Design the rim for the air inlet of a large smoke fan. The duct is a rolled steel tube of 800 mm bore with a 3 mm wall, and the rotor inside runs with 4 mm of tip clearance. A wire guard of 6 kg bolts over the opening with twelve M8 bolts on an 844 mm circle; its feet are 22 mm across and 9 mm thick. Air must enter without a step at the bore. The fan works in smoke and spray and is knocked about in rubble. We build 30 a year.

A thin rolled tube goes oval easily, and here only 4 mm separates it from the blade tips. So the rim has two jobs: it carries the guard, and it holds the tube round.

It is a flat ring of 8 mm S235, laser-cut, 872 mm outside and 800 mm inside. The bore equals the duct's, so the ring sits on the tube's end without a step in the airflow. It is welded to the tube from outside, which keeps the bead out of the bore; without that weld it could neither hold the tube round nor carry the guard. Its 36 mm of width lies across the duct's axis, where it is stiff against ovalling.

The guard's feet reach out to a radius of 433 mm, and the ring goes on to 436 mm, so they rest fully on it. Twelve M8 threads are cut straight into the plate; 8 mm gives six turns, plenty for a 6 kg guard. The bolts then go in from outside and need no nuts behind the rim.

The part in build123d (millimetres):

```python
"""Inlet flange."""

from math import cos, radians, sin
from build123d import *

DUCT_R = 400
RING_T = 8
INLET_R = 436
GUARD_BOLT_R = 422
RING_BOLTS = 12


def polar(r, angle, centre=(0, 0)):
    return centre[0] + r * cos(radians(angle)), centre[1] + r * sin(radians(angle))


def circle_of(r, count, start=0, centre=(0, 0)):
    return [polar(r, start + 360 * k / count, centre) for k in range(count)]


def holes(points, d):
    """Round holes in the open sketch."""
    with Locations(*[tuple(p[:2]) for p in points]):
        Circle(d / 2, mode=Mode.SUBTRACT)


GUARD_HOLES = circle_of(GUARD_BOLT_R, RING_BOLTS, 15)
outer_d = 2 * INLET_R
inner_d = 2 * DUCT_R
t = RING_T
bolts = GUARD_HOLES
bolt_d = 8

with BuildPart() as ring:
    with BuildSketch():
        Circle(outer_d / 2)
        holes([(0, 0)], inner_d)
        if bolts:
            holes(bolts, bolt_d)
    extrude(amount=t)

result = ring.part
```
